- Housing of a pneumatic parallel gripper; 500 a year, at most 0.5 kg.
- Datum: centre of the bottom face; X is jaw travel, Y points to the rear, Z up. The jaws' inner faces close to 77 mm apart.
- Four 8 mm rods along X at y ±21.5, z 7.5 and 36.5; at each end a bush 11 x 12 and a wiper 12 x 3.
- Two pistons for 14 mm bores, from the ±X ends at y ±7.5, z 10. Each: cap 7 long set 4.5 deep behind a DIN 472 15 mm ring, 12.7 stroke, piston 14 long, a 2 mm bumper either side.
- Pinion 24 across, 6 wide, about Y at z 22, centred at y 21.5, on a 3 x 12 pin; its 26 mm cover closes the rear.
- On top: two M6 air ports, and M4 clamp screws at x ±25, y 4.
- Rear plate: M5 at 56 x 10, dowels 38 apart. Bottom plate: M6 at (±26, ∓8), dowels at (±13, ∓8).
- Air to 7 bar, oil mist.

The jaws leave 77 mm, so I make the body 72 mm long, with 2.5 mm free at each end. The section is 57 x 44 mm. In 7075-T6 it stays within 0.5 kg, and at 500 a year I mill it from bar.

Cap, bumpers, stroke and piston add up to bores 42.2 mm deep. They overlap in the middle with 1 mm between them. A cross drilling joins both blind ends, so that wall has the same air on both sides. A gallery along X, with an upright feed to each cap, carries the other air. Steel balls will plug the drillings.

Each bore steps from 15 to 14.5 to 14 mm through 20 degree cones. The cap's seal passes the ring groove, and the piston's seal passes the feed hole, before either is squeezed. The bores are honed, then hard-anodised with the rest, so they need no liners. The cross drillings come before the bores they meet, so that the later cuts clean up the edges.

The part in FreeCAD (millimetres):

```python
"""Body."""

import math
import FreeCAD as App
import Part
from FreeCAD import Vector

BODY_LENGTH, WIDTH, HEIGHT = 72, 57, 44
STROKE = 12.7  # of each jaw
EDGE_BREAK = 0.4
LEAD_IN = 0.3
MID = HEIGHT / 2
END = BODY_LENGTH / 2
REAR = WIDTH / 2
M4 = (4, 0.7, 3.3)
M5 = (5, 0.8, 4.2)
M6 = (6, 1, 5)
DRILL_POINT = 118
TAP_RUN_OUT = 1.5  # pitches of drilled hole under a thread
DOWEL_D, DOWEL_DRILL = 4, 3.8  # H7, for ISO 8734 dowels
REAM_SHORT = 0.5  # a reamer stops this far from the end of its pilot
GUIDE_Y, GUIDE_Z = 21.5, 14.5  # from the middle of the section
ROD_WAY_D = 8.3
BUSH_D = 11
BUSH_LENGTH = 12
WIPER_D, WIPER_LENGTH = 12, 3
PISTON_Y, PISTON_Z = 7.5, 10
BORE_D = 14  # honed and hard-anodised
MOUTH_D, MOUTH_DEPTH = 15, 5.5  # wider than the cap seal, which passes the ring groove unsqueezed
LAND_D, LAND_DEPTH = 14.5, 13.3  # takes the cap seal; wider than the piston seal, which passes the feed unsqueezed
SEAL_LEAD = 20  # degrees, of the cones from mouth to land and from land to bore
CAP_DEPTH = 4.5
CAP_LENGTH = 7
CAP_RING = dict(groove=15.7, width=1.1, thick=1, band=2, lug=3.7, eye=1.7)  # DIN 472 15 x 1
PISTON_HEAD = 6
PISTON_TAIL = 8
BUMPER_THICK = 2
MOUTH_CONE = (MOUTH_D - LAND_D) / 2 / math.tan(math.radians(SEAL_LEAD))
LAND_CONE = (LAND_D - BORE_D) / 2 / math.tan(math.radians(SEAL_LEAD))
RING_GROOVE_DEPTH = CAP_DEPTH - CAP_RING["thick"] + CAP_RING["width"]
PISTON_LENGTH = PISTON_HEAD + PISTON_TAIL
BORE_START = CAP_DEPTH + CAP_LENGTH + BUMPER_THICK
BORE_DEPTH = BORE_START + STROKE + PISTON_LENGTH + BUMPER_THICK
SHUT_PORT_Y, OPEN_PORT_Y = -1, 13
PORT_MOUTH_D = 7.7  # M6 x 1 ports, countersunk for the O-ring of a push-in fitting
PORT_TAP_DEPTH = 6.5  # takes a fitting with a stud of 5
GALLERY_D, GALLERY_Z = 5, 21  # along X, from the shut port to both rod ends
FEED_D = 2.5
FEED_X, FEED_Y = END - CAP_DEPTH - CAP_LENGTH, 2  # up from the bottom, past the cap's nose into the gallery
DROP_Y, DROP_Z = 11.8, 15.5  # down from the open port, past the pinion pin
CROSS_Z, CROSS_END_Y = 15, -5.5  # along Y, through both blind ends
GALLERY_BALL, GALLERY_SEAT = 5.5, 4.2
FEED_BALL, FEED_SEAT = 3, 2.6
BALL_PRESS = 0.07
PINION_WIDTH, PINION_FLOAT = 6, 0.1
PIN_D = 3
PIN_LENGTH = 12
PIN_PRESS = 0.03
PIN_SET_BACK = 1.6
POCKET_D = 24.6
RELIEF_D, RELIEF_SWEEP, RELIEF_ANGLE = 12, 6.95, 56  # the cover's shoulder is cut away over each rack, where it would be a foil
COVER_D = 26
COVER_THICK = 1
COVER_DEPTH = 2.1
COVER_RING = dict(groove=27.2, width=1.3, thick=1.2, band=2.8, lug=3.8, eye=2)  # DIN 472 26 x 1.2, with a short land, as it bears no thrust
POCKET_DEPTH = REAR - GUIDE_Y + PINION_WIDTH / 2 + PINION_FLOAT
PIN_DEPTH = PIN_SET_BACK + PIN_LENGTH
REAR_SCREW_X, REAR_SCREW_Z, REAR_DOWEL_X = 28, 5, 19
BASE_SCREW_X, BASE_DOWEL_X, BASE_Y = 26, 13, 8
MOUNT_TAP_DEPTH, DOWEL_DEPTH = 10, 6
CLAMP_X, CLAMP_Y = 25, 4
CLAMP_TAP_DEPTH = 12.5
OWN_RODS = [(GUIDE_Y, MID + GUIDE_Z), (-GUIDE_Y, MID - GUIDE_Z)]
OTHER_RODS = [(-y, z) for y, z in OWN_RODS]
CLAMP_SCREWS = [(side * CLAMP_X, CLAMP_Y) for side in (-1, 1)]
FEEDS = [(side * FEED_X, side * FEED_Y) for side in (-1, 1)]
BASE_SCREWS = [(side * BASE_SCREW_X, -side * BASE_Y) for side in (-1, 1)]
BASE_DOWELS = [(side * BASE_DOWEL_X, -side * BASE_Y) for side in (-1, 1)]
REAR_SCREWS = [(side * REAR_SCREW_X, MID + up * REAR_SCREW_Z) for side in (-1, 1) for up in (-1, 1)]
REAR_DOWELS = [(side * REAR_DOWEL_X, MID) for side in (-1, 1)]
# Rotations that turn Z to each side
UP = App.Rotation()
DOWN = App.Rotation(Vector(0, 1, 0), 180)
LEFT = App.Rotation(Vector(0, 1, 0), -90)
RIGHT = App.Rotation(Vector(0, 1, 0), 90)
BACK = App.Rotation(Vector(1, 1, 1), -120)  # and X up


def facing(side, *points):
    """Places at the points, with their Z towards the side."""
    return [App.Placement(Vector(*point), side) for point in points]


def cut_at(shape, tool, places):
    """The shape, less the tool at each place."""
    return shape.cut([tool.transformed(place.toMatrix()) for place in places])


def turned(outline):
    """The outline of (radius, z) points, revolved about Z."""
    points = [Vector(r, 0, z) for r, z in outline]
    return Part.Face(Part.makePolygon(points + points[:1])).revolve(Vector(0, 0, 0), Vector(0, 0, 1), 360)


def point_length(d):
    return d / 2 / math.tan(math.radians(DRILL_POINT / 2))


def drilled_depth(thread, depth):
    return depth + TAP_RUN_OUT * thread[1]


def hole(*steps, mouth=0.0, point=False):
    """A stepped hole down from z = 0: steps of (diameter, depth), a 45 degree mouth, a flat floor or a drill point."""
    outline, top = [(0, 0)], mouth
    if mouth:
        outline.append((steps[0][0] / 2 + mouth, 0))
    for d, depth in steps:
        outline += [(d / 2, -top), (d / 2, -depth)]
        top = depth
    outline.append((0, -top - (point_length(steps[-1][0]) if point else 0)))
    return turned(outline)


def tapped(thread, depth, mouth=LEAD_IN, point=True):
    return hole((thread[0], depth), (thread[2], drilled_depth(thread, depth)), mouth=mouth, point=point)


def dowel_hole():
    return hole((DOWEL_D, DOWEL_DEPTH), (DOWEL_DRILL, DOWEL_DEPTH + REAM_SHORT), mouth=LEAD_IN, point=True)


def cylinder_bore():
    """The mouth with its ring groove, the land for the cap seal, and the bore; a cone leads each seal to its place."""
    mouth, land, bore = MOUTH_D / 2, LAND_D / 2, BORE_D / 2
    groove, groove_top = CAP_RING["groove"] / 2, RING_GROOVE_DEPTH - CAP_RING["width"]
    return turned([(0, 0), (0, -BORE_DEPTH), (bore, -BORE_DEPTH), (bore, -LAND_DEPTH - LAND_CONE), (land, -LAND_DEPTH), (land, -MOUTH_DEPTH - MOUTH_CONE), (mouth, -MOUTH_DEPTH),
                   (mouth, -RING_GROOVE_DEPTH), (groove, -RING_GROOVE_DEPTH), (groove, -groove_top), (mouth, -groove_top), (mouth, -LEAD_IN), (mouth + LEAD_IN, 0)])


def relief():
    """An arc slot about Z, with its middle on X, down from z = 0 to the pocket's floor."""
    r, half = RELIEF_D / 2, math.radians(RELIEF_ANGLE / 2)
    c, s = math.cos(half), math.sin(half)
    inner, outer = RELIEF_SWEEP - r, RELIEF_SWEEP + r
    tip_x, tip_y = RELIEF_SWEEP * c - r * s, RELIEF_SWEEP * s + r * c
    outline = Part.Wire([
        Part.Arc(Vector(outer * c, -outer * s, 0), Vector(outer, 0, 0), Vector(outer * c, outer * s, 0)).toShape(),
        Part.Arc(Vector(outer * c, outer * s, 0), Vector(tip_x, tip_y, 0), Vector(inner * c, inner * s, 0)).toShape(),
        Part.Arc(Vector(inner * c, inner * s, 0), Vector(inner, 0, 0), Vector(inner * c, -inner * s, 0)).toShape(),
        Part.Arc(Vector(inner * c, -inner * s, 0), Vector(tip_x, -tip_y, 0), Vector(outer * c, -outer * s, 0)).toShape(),
    ])
    return Part.Face(outline).extrude(Vector(0, 0, COVER_DEPTH - POCKET_DEPTH))


body = Part.makeBox(BODY_LENGTH, WIDTH, HEIGHT, Vector(-END, -REAR, 0))
body = body.makeChamfer(EDGE_BREAK, body.Edges)
# Four guide ways, with a wiper recess and a bush seat at each end
for end, side in ((-END, LEFT), (END, RIGHT)):
    body = cut_at(body, hole((WIPER_D, WIPER_LENGTH), (BUSH_D, WIPER_LENGTH + BUSH_LENGTH), mouth=LEAD_IN),
                  facing(side, *[(end, y, z) for y, z in OWN_RODS + OTHER_RODS]))
for y, z in OWN_RODS + OTHER_RODS:
    body = body.cut(Part.makeCylinder(ROD_WAY_D / 2, BODY_LENGTH, Vector(-END, y, z), Vector(1, 0, 0)))
# A cylinder from each end
body = cut_at(body, cylinder_bore(), facing(LEFT, (-END, -PISTON_Y, PISTON_Z)) + facing(RIGHT, (END, PISTON_Y, PISTON_Z)))
# Pinion pocket, cover seat, ring groove and pin hole
body = cut_at(body, hole((COVER_D, COVER_DEPTH - COVER_RING["width"]), (COVER_RING["groove"], COVER_DEPTH), (COVER_D, COVER_DEPTH + COVER_THICK),
                         (POCKET_D, POCKET_DEPTH), mouth=LEAD_IN), facing(BACK, (0, REAR, MID)))
for angle in (0, 180):
    body = cut_at(body, relief().rotated(Vector(0, 0, 0), Vector(0, 0, 1), angle), facing(BACK, (0, REAR - COVER_DEPTH, MID)))
body = cut_at(body, hole((PIN_D - PIN_PRESS, PIN_DEPTH - POCKET_DEPTH), (FEED_D, PIN_DEPTH - POCKET_DEPTH + REAM_SHORT), mouth=LEAD_IN),
              facing(BACK, (0, REAR - POCKET_DEPTH, MID)))
# Two countersunk M6 ports
body = cut_at(body, tapped(M6, PORT_TAP_DEPTH, mouth=(PORT_MOUTH_D - M6[0]) / 2, point=False),
              facing(UP, (0, SHUT_PORT_Y, HEIGHT), (0, OPEN_PORT_Y, HEIGHT)))
# Air to shut: port, gallery, and a feed to each rod end
body = cut_at(body, hole((FEED_D, HEIGHT - GALLERY_Z), point=True), facing(UP, (0, SHUT_PORT_Y, HEIGHT)))
body = cut_at(body, hole((GALLERY_BALL - BALL_PRESS, GALLERY_SEAT), mouth=LEAD_IN),
              facing(LEFT, (-END, 0, GALLERY_Z)) + facing(RIGHT, (END, 0, GALLERY_Z)))
body = body.cut(Part.makeCylinder(GALLERY_D / 2, BODY_LENGTH, Vector(-END, 0, GALLERY_Z), Vector(1, 0, 0)))
body = cut_at(body, hole((FEED_BALL - BALL_PRESS, FEED_SEAT), (FEED_D, GALLERY_Z), mouth=LEAD_IN, point=True),
              facing(DOWN, *[(x, y, 0) for x, y in FEEDS]))
# Air to open: port, drop, and a cross drilling through both blind ends
body = cut_at(body, hole((FEED_D, HEIGHT - DROP_Z), point=True), facing(UP, (0, DROP_Y, HEIGHT)))
body = cut_at(body, hole((FEED_BALL - BALL_PRESS, FEED_SEAT), (FEED_D, REAR - POCKET_DEPTH - CROSS_END_Y), mouth=LEAD_IN),
              facing(BACK, (0, REAR - POCKET_DEPTH, CROSS_Z)))
# Threads of the sensor clamps
body = cut_at(body, tapped(M4, CLAMP_TAP_DEPTH), facing(UP, *[(x, y, HEIGHT) for x, y in CLAMP_SCREWS]))
# Mounting threads and dowel holes, rear and bottom
body = cut_at(body, tapped(M5, MOUNT_TAP_DEPTH), facing(BACK, *[(x, REAR, z) for x, z in REAR_SCREWS]))
body = cut_at(body, tapped(M6, MOUNT_TAP_DEPTH), facing(DOWN, *[(x, y, 0) for x, y in BASE_SCREWS]))
body = cut_at(body, dowel_hole(), facing(BACK, *[(x, REAR, z) for x, z in REAR_DOWELS]) + facing(DOWN, *[(x, y, 0) for x, y in BASE_DOWELS]))

result = body.removeSplitter()
Part.show(result)
```
